The shoulder joint of a robot arm needs a fixed end stop on its upper-arm side. The arm is an aluminium casting with an 11 mm web across the joint, and its back can be reached through a cover.

Around the axis the web has a milled track from 42 to 61.5 mm radius. The reducer's flange faces it, 13.5 mm above the track's floor. On that flange sits the other stop: an arc of 42° between radii 45.7 and 57.2 mm, with a rubber buffer of 22° on each end.

Travel is 235°, and the buffers should be touched 1.5° beyond each limit. The drive can push with 204 N m. We build 1,000 arms a year, and the stop must not shift after a knock.

The angle follows from what is left of the turn: 360 − 235 − 3 − 42 − 44 = 36°. The radii match the opposing arc, 45.7 to 57.2 mm, so the buffers are loaded over their full width.

At the mean radius of 51.5 mm, 204 N m becomes 4 kN. Friction under one small screw cannot hold that, so two 5 mm hardened dowels pressed into the web take it, about 2 kN each in direct shear. They stand 23 mm apart, near the ends, to resist twisting. A single M4 thread between them takes a screw from the web's back, which leaves the top free of a head.

The piece is 12 mm thick and clears the flange by 1.5 mm. It is laser-cut from tempered 42CrMo4 plate. Thread and dowel holes are made in one set-up on the mill, the holes reamed to 5.02 mm so that the lug slips over its dowels with little play. Blackening is enough against rust inside the joint.

The part in CadQuery (millimetres):

```python
"""J2 stop lug."""

import math
import cadquery as cq

RANGES = ((-170, 170), (-100, 135), (-209, 76), (-190, 190), (-120, 120), (-360, 360))
SEAT = 0.02
UNIT_OD = 115
UNIT_BODY = 90
STOP_T = 12
STOP_PIN = 5
STOP_MARGIN = 1.5
STOP_SCREW = 4


def polar(r, angle):
    return r * math.cos(math.radians(angle)), r * math.sin(math.radians(angle))


def free_angle(travel):
    """What the travel and its margins leave of a turn."""
    return 360 - (travel[1] - travel[0]) - 2 * STOP_MARGIN


# Arc, buffers and lug share one track. Screw and pins are angles from the middle of the arc; the lug has them in proportion.
arc_span, buffer_span = 42, 22
screw, pins = 0, (-15, 15)
inner, outer = UNIT_BODY / 2 + 0.7, UNIT_OD / 2 - 0.3
r = (inner + outer) / 2
span = free_angle(RANGES[1]) - arc_span - 2 * buffer_span

result = (
    cq.Workplane("XY")
    .moveTo(*polar(inner, -span / 2))
    .lineTo(*polar(outer, -span / 2))
    .threePointArc((outer, 0), polar(outer, span / 2))
    .lineTo(*polar(inner, span / 2))
    .threePointArc((inner, 0), polar(inner, -span / 2))
    .close()
    .extrude(STOP_T)
    .faces(">Z")
    .workplane(origin=(0, 0, STOP_T))
    .pushPoints([polar(r, screw * span / arc_span)])
    .hole(STOP_SCREW)
    .faces(">Z")
    .workplane(origin=(0, 0, STOP_T))
    .pushPoints([polar(r, a * span / arc_span) for a in pins])
    .hole(STOP_PIN + SEAT)
)
```
